- Job: a welded-on port on the lid of a high-vacuum vessel. It carries a removable fitting, either a vent pipe or a thermometer.
- Datum: the face that the fitting seals on.
- Vessel plate: its top lies 28 mm below the datum. It is 8 mm thick, with a 25 mm hole.
- Fitting: a flat lid, 6 mm thick, with a 13.8 mm spigot that reaches 4 mm below the datum. Three 4.5 mm holes on a 36 mm circle, 120° apart, take M4 x 12 screws.
- A bulb 10 mm across must pass through.
- Vacuum inside to 1e-7 Pa; up to 70 °C.
- 600 a year.

The port must weld cleanly, seal a lid and let a 10 mm bulb through. I turn it in one piece from 304 bar, which suits the vacuum and the weld.

A 24.8 mm spigot fills the plate's hole to its full 8 mm, so the weld can be made from the vacuum side. The 14 mm bore takes the lid's spigot and passes the bulb with 2 mm each side.

Around the bore's mouth I cut a recess 21 mm across and 1.9 mm deep for a 2.5 mm O-ring, which is squeezed 24%. The lid's spigot stops the vacuum from drawing the ring inward.

The flange is 46 mm across and 7 mm thick; the screws reach 6 mm into it. Below it the neck narrows to 28 mm, so the three M4 holes can run right through. They lie outside the O-ring and can't leak.

The model, in FreeCAD:

```python
"""Bolted port."""

from math import cos, radians, sin

import FreeCAD as App
import Part
from FreeCAD import Vector

PORT_RING = (14, 2.5)
GLAND_DEPTH, GLAND_WIDTH = 0.76, 1.4  # in cords
WELD = 0.2
BASE_T = 8
PORT_D = 28
PORT_SPIGOT = 25
PAD_D = 46
PAD_H = 28
PAD_T = 7
PAD_BORE = 14
PAD_PCD = 36


def circle(pcd, angles):
    return [(pcd / 2 * cos(radians(a)), pcd / 2 * sin(radians(a))) for a in angles]


PAD_AT = circle(PAD_PCD, (90, 210, 330))


def disc(d, z0, z1, at=(0, 0)):
    return Part.makeCylinder(d / 2, abs(z1 - z0), Vector(at[0], at[1], min(z0, z1)))


def bore(part, d, z0, z1, at=((0, 0),)):
    return part.cut([disc(d, z0, z1, xy) for xy in at])


def bevel(part, size, *rims):
    """Chamfers the round edges given as (diameter, z)."""
    edges = [e for e in part.Edges if isinstance(e.Curve, Part.Circle)
             and any(abs(e.Curve.Radius - d / 2) + (e.Curve.Center - Vector(0, 0, z)).Length < 0.001
                     for d, z in rims)]
    return part.makeChamfer(size, edges)


def gland(ring, width=GLAND_WIDTH):
    """Diameter and depth of the recess for a face seal."""
    return ring[0] + 2 * width * ring[1], GLAND_DEPTH * ring[1]


def ring_recess(part, ring, z, way=-1, width=GLAND_WIDTH):
    d, depth = gland(ring, width)
    return bore(part, d, z, z + way * depth)


p = disc(PAD_D, -PAD_T, 0).multiFuse([
    disc(PORT_D, -PAD_H, 0),
    disc(PORT_SPIGOT - WELD, -PAD_H - BASE_T, 0),
]).removeSplitter()
p = bore(p, PAD_BORE, -PAD_H - BASE_T, 0)
p = ring_recess(p, PORT_RING, 0)
p = bevel(p, 0.5, (PAD_D, 0), (PAD_D, -PAD_T))
p = bore(p, 4, -PAD_T, 0, PAD_AT)

result = p.removeSplitter()
Part.show(result)
```
